A car's wiper module hangs on two M6 body bolts and a third support. This part isolates the right-hand bolt from the module's frame.

- Frame side: an open fork in a 3 mm plate, with a round seat of 20 mm diameter and a mouth 16.6 mm wide. The part goes in sideways through the mouth and must stay there before bolting.
- Ribs round the seat leave 14 mm of radius free.
- Bolt side: a flanged steel sleeve, 9.2 mm outside and 13.5 mm long under its flange. The flange is 23 mm across. The sleeve must stay in by itself until the bolt is fitted, and the tightened bolt must leave the part lightly squeezed.
- Load: about 250 N across the bolt for a few seconds, when a blade is blocked.
- Rain, salt, ozone, −20 to 80 °C.
- 200,000 a year.

The part has to give, grip and weather well, so it is EPDM rubber, compression moulded in one piece.

A groove 3 mm wide with a 20 mm floor fits the fork's plate and seat. The rubber squeezes through the 16.6 mm mouth and springs back behind it. The two flanges are 27 mm across, inside the 28 mm that is free, and overlap the plate by 3.5 mm all round. Their outer edges are rounded by 1.8 mm.

The bore is 8.6 mm, so the 9.2 mm sleeve is gripped by 0.3 mm a side. A 1 mm chamfer at each end leads it in. The free height is 15 mm; the bolt pulls the sleeve's flange down until its 13.5 mm length bottoms, which squeezes the rubber by 1.5 mm and no more.

A blocked blade puts 250 N on the groove's floor: over 20 × 3 mm that is about 4 MPa. It is brief, but should be tested.

CAD program (OpenSCAD, mm):

```openscad
// Round grommet.

$fn = 96;

EAR_T = 3;
GROMMET_R = 13.5;
GROMMET_H = 15;
GROMMET_GROOVE = 10;
SPACER_T = 1.2;
SPACER_BORE = 6.8;
SPACER_GRIP = 0.3;

FILLET = 1.8;
CHAMFER = 1;
BORE_R = SPACER_BORE / 2 + SPACER_T - SPACER_GRIP;
eps = 1;

module groove() {
    translate([GROMMET_GROOVE, -EAR_T / 2])
        square([GROMMET_R + eps - GROMMET_GROOVE, EAR_T]);
}

// Everything inside the bore, flared at both ends for the chamfers
module bore() {
    z = GROMMET_H / 2;
    polygon([
        [-GROMMET_R - eps, -z - eps],
        [BORE_R + CHAMFER + eps, -z - eps],
        [BORE_R, -z + CHAMFER],
        [BORE_R, z - CHAMFER],
        [BORE_R + CHAMFER + eps, z + eps],
        [-GROMMET_R - eps, z + eps]
    ]);
}

module rubber() {
    rotate_extrude()
        difference() {
            offset(r = FILLET)
                offset(delta = -FILLET)
                    square([2 * GROMMET_R, GROMMET_H], center = true);
            groove();
            bore();
        }
}

rubber();
```
